- Upright of a TV cabinet's face frame, between an open bay (right) and a door (left).
- Heights from the base's top face; sideways from the middle of the 15 mm partition behind it.
- Stands on a lower rail at height 30, with dowel holes 0 and 20 mm to the left; ends under the top board at 474.
- Right: an upper rail ends 10 mm to the right, with dowels at heights 418.5 and 455.5.
- Left: a rail over the door ends 30 mm to the left, with dowels at 444 and 464.
- All these rails are 18 mm thick, with dowels mid-thickness.
- Behind: the partition takes connector bolts at 88 and 376 (thread 6.3 x 11 mm) and a dowel at 232.
- The door's free edge shuts 18 mm to the left, on 4 mm bumpers.
- Takes up to 150 N down. 400 yearly, indoors.

The rails fix a width of 40 mm. Of this, 12 mm lie behind the shut door as a landing for its bumpers, and 28 mm show. On the bay side the stile runs 2.5 mm past the partition's face, so it hides that board's edge.

18 mm MDF keeps the front flush with the rails. It also takes the bolts from behind: their 5 mm pilots are 13 deep, which leaves 5 mm before the painted face.

The strip is 444 long, with its long edges eased by 1 mm. The lower end has two dowel holes 21 deep; those in the sides and back are 10.5 deep. 150 N on the 40 x 18 end is only 0.2 MPa.

The part in CadQuery (millimetres):

```python
"""Left inner stile. X = 0 is its own middle, 10 mm left of the partition's; Z = 0 is the base's top face."""

import cadquery as cq

FRAME = 18
CLEAR_H = 474
EASE = 1  # the long edges are rounded
PARTITION_X = 300
FRONT_CAM_Z, FRONT_DOWEL_Z = (88, 376), 232
DOWEL_D, DOWEL_L, DOWEL_IN = 6, 30, 10  # DOWEL_IN goes into the stile's sides and back, the rest into its lower end
BOLT_THREAD = 11
BOLT_PILOT = 5
BAY_W, LOWER_H, CENTRE_H = 580, 30, 74
INNER_W = 40
HEAD_H = 40
INNER_X = (BAY_W + INNER_W) / 2
CENTRE_DOWEL_Z, HEAD_DOWEL_Z = ([CLEAR_H - h / 4, CLEAR_H - 3 * h / 4] for h in (CENTRE_H, HEAD_H))
BOTH = (-1, 1)


def bore(d, depth, face, points):
    """Round cutters from the points on a face, along its workplane's normal."""
    return face.pushPoints(points).circle(d / 2).extrude(depth)


def eased(length, depth, height):
    """A board on its lower front edge, with its four long edges rounded."""
    return cq.Workplane("XY").box(length, depth, height, centered=(True, False, False)).edges("|Z").fillet(EASE)


def pair(middle, width):
    """The two dowels across a frame joint."""
    return [middle + s * width / 4 for s in BOTH]


def stile(width, upright_x, door_edge):
    """A stile of the face frame, with the holes for the upright behind it and for the head rail at its door edge."""
    lower_end = cq.Workplane("XY", origin=(0, FRAME / 2, LOWER_H))
    door_side = cq.Workplane("YZ", origin=(door_edge, FRAME / 2, 0))
    back = cq.Workplane("XZ", origin=(upright_x, FRAME, 0))
    inward = -1 if door_edge > 0 else 1
    return (
        eased(width, FRAME, CLEAR_H - LOWER_H)
        .translate((0, 0, LOWER_H))
        .cut(bore(DOWEL_D, DOWEL_L - DOWEL_IN + 1, lower_end, [(x, 0) for x in pair(0, width)]))
        .cut(bore(DOWEL_D, inward * (DOWEL_IN + 0.5), door_side, [(0, z) for z in HEAD_DOWEL_Z]))
        .cut(bore(DOWEL_D, DOWEL_IN + 0.5, back, [(0, FRONT_DOWEL_Z)]))
        .cut(bore(BOLT_PILOT, BOLT_THREAD + 2, back, [(0, z) for z in FRONT_CAM_Z]))
    )


hand = -1

edge = hand * INNER_W / 2
centre_side = cq.Workplane("YZ", origin=(-edge, FRAME / 2, 0))

result = stile(INNER_W, hand * (PARTITION_X - INNER_X), edge).cut(
    bore(DOWEL_D, hand * (DOWEL_IN + 0.5), centre_side, [(0, z) for z in CENTRE_DOWEL_Z])
)
```
